- Carries the outer bearing of a track loader's drive shaft, outside the sprocket.
- Datum: y forward, z up from the floor. Shaft at (1490, 169), up to 36 mm thick where it passes this part.
- Bearing: flange type, two M14 bolts, 49.5 mm above and below the shaft; its middle lies 16 mm from its mounting face.
- Support: the flat side of a solid steel block, y = 1200 to 1319, z = 130 to 220. It may be drilled 35 mm deep.
- A mud scraper sits on the inner face, with three M10 bolts at y = 1437, z = 147, 175 and 203.
- Loads at the bearing: 13 kN along y from the track, 9.6 kN up or down when breaking out of a pile.
- Room: the track runs round the shaft at 144 mm radius, above, ahead and below; track rollers reach up to z = 117 below the block.
- It must come off to change the sprocket.
- Stones, mud. 80 a year.

Breaking out decides the joint: 9.6 kN acts 230 mm from the block's bolt group, 2.2 kN m. Six M16 bolts of grade 10.9, at 110 kN each, hold it by friction: 110 kN × 0.254 m of summed radii × 0.15 = 4.2 kN m. Two 12 mm dowels only set the plate in line with the shaft, so it goes back true after a sprocket change.

The plate is 15 mm S355, laser cut, then drilled, tapped and reamed. Over the block it is 84 mm high. The weakest section is the front row of bolt holes: 9.6 kN × 188 mm ÷ 8,210 mm³ = 220 MPa, and the track's pull adds 18. Just ahead of the block breaking out gives 93, and the pull, 23.5 mm off the plate's middle, 107. Both sums stay below yield. That height also keeps it 16 mm above the rollers.

Round the shaft it widens to 144 mm, which gives the M14 threads steel above and below. Its corners there stay within 80 mm of the shaft, well inside the track. The 40 mm shaft hole leaves 2 mm all round.

The part in build123d (millimetres):

```python
"""Bearing plate."""

from functools import cache
from build123d import *

X, Y, Z = Vector(1, 0, 0), Vector(0, 1, 0), Vector(0, 0, 1)
CLEAR = {3: 3.4, 4: 4.5, 5: 5.5, 6: 6.6, 8: 9, 10: 11, 12: 13.5, 14: 15.5, 16: 17.5, 20: 22, 24: 25}


def grid(us, vs):
    return [(u, v) for u in us for v in vs]


def both(half, centre=0):
    return centre - half, centre + half


SPROCKET = (1490, 169)
BEAM_Z = 175
BEAM_Y = (894, 1319)
WINDOW_Y = (1120, 1200)
END_Y = (WINDOW_Y[1], BEAM_Y[1])
OUTER_T, OUTER_SEAT = 15, 1260
OUTER_BOLTS, OUTER_DOWELS = grid((OUTER_SEAT, *both(42, OUTER_SEAT)), both(27, BEAM_Z)), grid(both(21, OUTER_SEAT), [BEAM_Z])
SCRAPER_Y = 1437
SCRAPER_BOLTS = grid([SCRAPER_Y], (BEAM_Z, *both(28, BEAM_Z)))
UCFL_HOLES = grid([0], both(49.5))
PLANES = {"x": Plane.YZ, "y": Plane.XZ, "z": Plane.XY}
WAYS = {"x": X, "y": Y, "z": Z}
CUT = Mode.SUBTRACT


def outline(*corners):
    """A polygon; a corner's third number is its radius."""
    with BuildSketch() as sketch:
        Polygon(*[corner[:2] for corner in corners], align=None)
        for u, v, r in (corner for corner in corners if len(corner) > 2):
            fillet(sketch.vertices().sort_by_distance((u, v, 0))[0], r)
    return sketch.sketch


def face_at(axis, level):
    return PLANES[axis].offset(-level if axis == "y" else level)


def pad(axis, sketch, a, b, mode=Mode.ADD):
    """Extrudes a sketch from a to b along an axis."""
    extrude(face_at(axis, min(a, b)) * sketch, abs(b - a), dir=WAYS[axis], mode=mode)


def boss(axis, d, a, b, spots=((0, 0),), mode=Mode.ADD):
    with BuildSketch() as sketch:
        with Locations(*spots):
            Circle(d / 2)
    pad(axis, sketch.sketch, a, b, mode)


def hole(axis, d, a, b, spots=((0, 0),)):
    boss(axis, d, a, b, spots, CUT)


def shifted(spots, by):
    return [(u + by[0], v + by[1]) for u, v in spots]


@cache
def make_bearing_plate():
    (y, z), rear = SPROCKET, END_Y[0] - 4
    low, high = both(42, BEAM_Z)
    with BuildPart() as part:
        pad("x", outline((rear, low, 8), (y - 75, low, 20), (y - 30, z - 72, 20), (y + 42, z - 72, 30), (y + 42, z + 72, 30), (y - 30, z + 72, 20), (y - 75, high, 20), (rear, high, 8)), 0, OUTER_T)
        hole("x", 40, 0, OUTER_T, [SPROCKET])
        hole("x", 14, 0, OUTER_T, shifted(UCFL_HOLES, SPROCKET))
        hole("x", CLEAR[16], 0, OUTER_T, OUTER_BOLTS)
        hole("x", 12, 0, OUTER_T, OUTER_DOWELS)
        hole("x", CLEAR[10], 0, OUTER_T, SCRAPER_BOLTS)
    return part.part


result = make_bearing_plate()
```
